Two small toothed-belt drives in a robot's forearm turn its wrist, each one to one: HTD 3M belts 6 mm wide, with 128 and 176 teeth, on shafts 156 and 228 mm apart, and this wheel serves at all four ends. Each shaft end is Ø8 and 10.7 mm long, from a Ø10.5 shoulder at the motors and from a bearing's inner ring at the wrist, with a 2 × 2 × 8 key and an M3 thread in its end, where a Ø26 washer is screwed on. Motor torque peaks at 0.95 N m, speed reaches 5,500 rpm with constant reversing, the bay is dry and covered, and 3,200 wheels are needed a year.

The belts fix the tooth count: (128 × 3 − 2 × 156) / 3 = 24, and the longer belt gives the same. That makes the pitch radius 11.46 mm and the peak belt pull 0.95 / 0.01146 = 83 N.

Constant reversing favours low inertia, so the wheel is 6061, turned, with its grooves milled and its keyway broached. The keyway leaves 4.8 mm to the groove roots.

Only the inner flange, Ø26, belongs to the wheel. The other end is open, so a 2 mm end mill, held along the axis, can cut the grooves from there down to the flange, and the belt slips on from outside; the end washer then closes it. The toothed part is 9 mm wide for a 6 mm belt.

Overall length is 11, which is 0.3 more than the shaft's seat, so the end screw clamps the wheel against the shoulder or the inner ring, and not the washer against the shaft. A 0.5 mm step of Ø10.5 keeps the flange off the bearing.

CAD program (FreeCAD, mm):

```python
"""Pulley."""

import math
import FreeCAD as App
import Part
from FreeCAD import Vector

SHAFT_BORE = 8
KEY_WIDTH, KEY_SUNK = 2, 1.2  # DIN 6885 A
BELT_PITCH = 3
PULLEY_TEETH = 24
PULLEY_LENGTH = 11
PULLEY_FLANGE = 26


def keyway_top(width, sunk, shaft):
    return shaft / 2 - sunk + width + 0.2


SHAFT_COLLAR = 10.5
PULLEY_PITCH_R, BELT_CORD, PULLEY_TEETH_FROM = PULLEY_TEETH * BELT_PITCH / (2 * math.pi), 0.38, 2
PULLEY_R, GROOVE_WIDTH, GROOVE_DEPTH = PULLEY_PITCH_R - BELT_CORD, 2.05, 1.3  # HTD 3M
COLLAR_HEIGHT = 0.5
EDGE = 0.3

# The half section (radius, height), with its edges chamfered
bore_r, collar_r, flange_r = SHAFT_BORE / 2, SHAFT_COLLAR / 2, PULLEY_FLANGE / 2
section = [
    (collar_r, 0),
    (collar_r, COLLAR_HEIGHT),
    (flange_r - EDGE, COLLAR_HEIGHT),
    (flange_r, COLLAR_HEIGHT + EDGE),
    (flange_r, PULLEY_TEETH_FROM - EDGE),
    (flange_r - EDGE, PULLEY_TEETH_FROM),
    (PULLEY_R, PULLEY_TEETH_FROM),
    (PULLEY_R, PULLEY_LENGTH - EDGE),
    (PULLEY_R - EDGE, PULLEY_LENGTH),
    (bore_r + EDGE, PULLEY_LENGTH),
    (bore_r, PULLEY_LENGTH - EDGE),
    (bore_r, EDGE),
    (bore_r + EDGE, 0),
]
points = [Vector(r, 0, z) for r, z in section]
face = Part.Face(Part.makePolygon(points + [points[0]]))
pulley = face.revolve(Vector(0, 0, 0), Vector(0, 0, 1), 360)

# Belt grooves, round at the bottom and open outward
bottom = PULLEY_R - GROOVE_DEPTH
half = GROOVE_WIDTH / 2
outer = bottom + 2 * GROOVE_WIDTH
a = Vector(bottom + half, half, PULLEY_TEETH_FROM)
b = Vector(bottom + half, -half, PULLEY_TEETH_FROM)
c = Vector(outer, -half, PULLEY_TEETH_FROM)
d = Vector(outer, half, PULLEY_TEETH_FROM)
groove_wire = Part.Wire([
    Part.Arc(a, Vector(bottom, 0, PULLEY_TEETH_FROM), b).toShape(),
    Part.LineSegment(b, c).toShape(),
    Part.LineSegment(c, d).toShape(),
    Part.LineSegment(d, a).toShape(),
])
groove = Part.Face(groove_wire).extrude(Vector(0, 0, PULLEY_LENGTH))
grooves = [groove.rotated(Vector(0, 0, 0), Vector(0, 0, 1), k * 360 / PULLEY_TEETH) for k in range(PULLEY_TEETH)]
pulley = pulley.cut(grooves)

# Hub keyway
keyway = Part.makeBox(keyway_top(KEY_WIDTH, KEY_SUNK, SHAFT_BORE), KEY_WIDTH, PULLEY_LENGTH, Vector(0, -KEY_WIDTH / 2, 0))
pulley = pulley.cut(keyway).removeSplitter()

result = pulley
Part.show(result)
```
